Every wheel of a patrol robot steers and is driven. This part holds the wheel's bearing between two ball joints. Datum: the crossing of kingpin and axle, Y toward the wheel, Z up, X along the robot (mm).

- Hub bearing: 60.03 outside, 37 wide, outer face at y=68; its inner end needs a 55 bore behind it.
- Retaining plate: 72×82, on the same face, four M5 at (±26,±32) in X and Z.
- Ball joints: centres at z=±80 on the kingpin, balls 16 high, each with a 6 spacer toward this part and an M12 screw from outside.
- Steering lever: on a face at z=−42, two M8 at x=±39, y=55, each in a 10 hollow dowel, half of its 14 length in this part.
- Drive joint: a gaiter of radius 35 turns about the datum.
- Loads: 2.4 kN upward at y=80, taken by the lower joint; 7 kN along Y at the lever's end, (80,72).
- 40 a year; wet and gritty.

With forty a year, a block of 6061-T6 milled in a few setups is cheaper than any casting tool. Anodising guards it against wet grit.

The shape is a C: a bearing block toward the wheel, with an ear above and below the drive joint. The ears' inner faces stand at z=±46, 11 mm clear of the gaiter. Their outer faces are at ±66, which leaves exactly the spacer and half the ball.

In a pothole the lower ear carries 2.4 kN at 27 mm from the block, plus 1.2 kN sideways from the wheel's offset. The two bend it in opposite senses; even if they added up, its weakest section, the 44 × 15 mm neck at z=−46 where it joins the block, would see only about 79 MPa. The tie rod's pull bends the same neck: all 7 kN on the lower joint, 34 mm away, would add 144 MPa. The sum, 223 MPa, is still under the 240 MPa that 6061-T6 bears before it yields.

The bearing is pressed into a 59.99 mm bore against a 4 mm shoulder.

The tie rod's pull twists the lever on its two screws and puts up to 10.7 kN on one dowel. Over 10 × 7 mm that is 153 MPa, which the aluminium takes; the screws clamp the lever and keep it from tilting.

CAD program (build123d, mm):

```python
"""Knuckle. Origin where the kingpin axis crosses the axle, Y toward the wheel."""

from build123d import *

JOINT_Z = 80
DOWEL_PRESS = 0.02
BALL_W = 16
BALL_SPACER = 6
KNUCKLE_X, KNUCKLE_Z, KNUCKLE_Y0, KNUCKLE_Y1 = 48, 42, 27, 68  # bearing block
EAR_W, EAR_Y0, EAR_Y1, EAR_Z0, EAR_R = 40, -18, 42, 46, 10
EAR_Z1 = JOINT_Z - BALL_W / 2 - BALL_SPACER
BEARING_OD = 60.03
BEARING_W = 37
BEARING_SHOULDER_D = 55
BEARING_PRESS = 0.04
RETAINER_HOLES = [(x, z) for x in (-26, 26) for z in (-32, 32)]
LEVER_BOLTS = [(x, 55) for x in (-39, 39)]
RING_DOWEL_D = 10
RING_DOWEL_L = 14
PITCH = {3: 0.5, 4: 0.7, 5: 0.8, 6: 1, 8: 1.25, 10: 1.5, 12: 1.75, 16: 2}
TAP_DRILL = {3: 2.5, 4: 3.3, 5: 4.2, 6: 5, 8: 6.8, 10: 8.5, 12: 10.2}
DOWN = (Align.CENTER, Align.CENTER, Align.MAX)
TOP, SIDE, END = Plane.XY, Plane.XZ, Plane.YZ
CUT, COMMON = Mode.SUBTRACT, Mode.INTERSECT
Y = Vector(0, 1, 0)
Z = Vector(0, 0, 1)
FAR = 1500


def both(half, across=1):
    """A half outline and its mirror image; across is the coordinate that changes sign."""
    side = [p for p in half if p[across]]
    return side + [tuple(-v if k == across else v for k, v in enumerate(p)) for p in reversed(side)]


def at(point, normal=Z):
    """A place on a face, with its Z along the outward normal."""
    return Plane(origin=point, z_dir=normal).location


def outline(points, plane=TOP):
    """A closed sketch through (u, v) corners; a third number rounds that corner."""
    with BuildSketch(plane) as sketch:
        Polygon(*[p[:2] for p in points], align=None)
        for u, v, radius in (p for p in points if len(p) > 2):
            fillet(sketch.vertices().sort_by_distance((u, v, 0))[0], radius)
    return sketch.sketch


def prism(points, plane, start=-FAR, end=FAR):
    """An outline drawn on TOP, SIDE or END and run from start to end along Z, Y or X."""
    way = -plane.z_dir if plane is SIDE else plane.z_dir
    with BuildPart() as part:
        extrude(outline(points, Plane(way * start, plane.x_dir, plane.z_dir)), end - start, dir=way)
    return part.part


def holes(diameter, depth, places):
    with Locations(*places):
        Cylinder(diameter / 2, depth, align=DOWN, mode=CUT)


def tapped(size, depth, places):
    """Blind threads, with their tap drill three pitches deeper."""
    holes(size, depth, places)
    holes(TAP_DRILL[size], depth + 3 * PITCH[size], places)


def seats(diameter, depth, places, lead=0.5):
    """Bores with a lead-in chamfer."""
    holes(diameter, depth, places)
    with Locations(*places):
        Cone(diameter / 2, diameter / 2 + lead, lead, align=DOWN, mode=CUT)


KNUCKLE_FRONT = both([(EAR_W / 2, EAR_Z1, 3), (EAR_W / 2, KNUCKLE_Z, EAR_R), (KNUCKLE_X, KNUCKLE_Z, 3), (KNUCKLE_X, -KNUCKLE_Z, 3), (EAR_W / 2, -KNUCKLE_Z, EAR_R), (EAR_W / 2, -EAR_Z1, 3)], 0)
KNUCKLE_FACE = at((0, KNUCKLE_Y1, 0), Y)
RETAINER_SEATS = [at((x, KNUCKLE_Y1, z), Y) for x, z in RETAINER_HOLES]
LEVER_SEATS = [at((x, y, -KNUCKLE_Z), -Z) for x, y in LEVER_BOLTS]
EAR_SEATS = [at((0, 0, way * EAR_Z1), Z * way) for way in (1, -1)]
RETAINER_TAP = 11
LEVER_TAP = 23
RING_DOWEL_SEAT, RING_DOWEL_DRILL = RING_DOWEL_L / 2 + 0.5, RING_DOWEL_D - 0.3

side = both([(KNUCKLE_Y1, KNUCKLE_Z), (EAR_Y1, KNUCKLE_Z), (EAR_Y1, EAR_Z1), (EAR_Y0, EAR_Z1), (EAR_Y0, EAR_Z0), (KNUCKLE_Y0, EAR_Z0)])
with BuildPart() as part:
    add(prism(KNUCKLE_FRONT, SIDE))
    add(prism(side, END), mode=COMMON)
    seats(BEARING_OD - BEARING_PRESS, BEARING_W, [KNUCKLE_FACE], 1)
    holes(BEARING_SHOULDER_D, KNUCKLE_Y1 - KNUCKLE_Y0, [KNUCKLE_FACE])
    tapped(5, RETAINER_TAP, RETAINER_SEATS)
    tapped(8, LEVER_TAP, LEVER_SEATS)
    holes(RING_DOWEL_DRILL, RING_DOWEL_SEAT + 1, LEVER_SEATS)
    seats(RING_DOWEL_D - DOWEL_PRESS, RING_DOWEL_SEAT, LEVER_SEATS)
    holes(12, EAR_Z1 - EAR_Z0, EAR_SEATS)

result = part.part
```
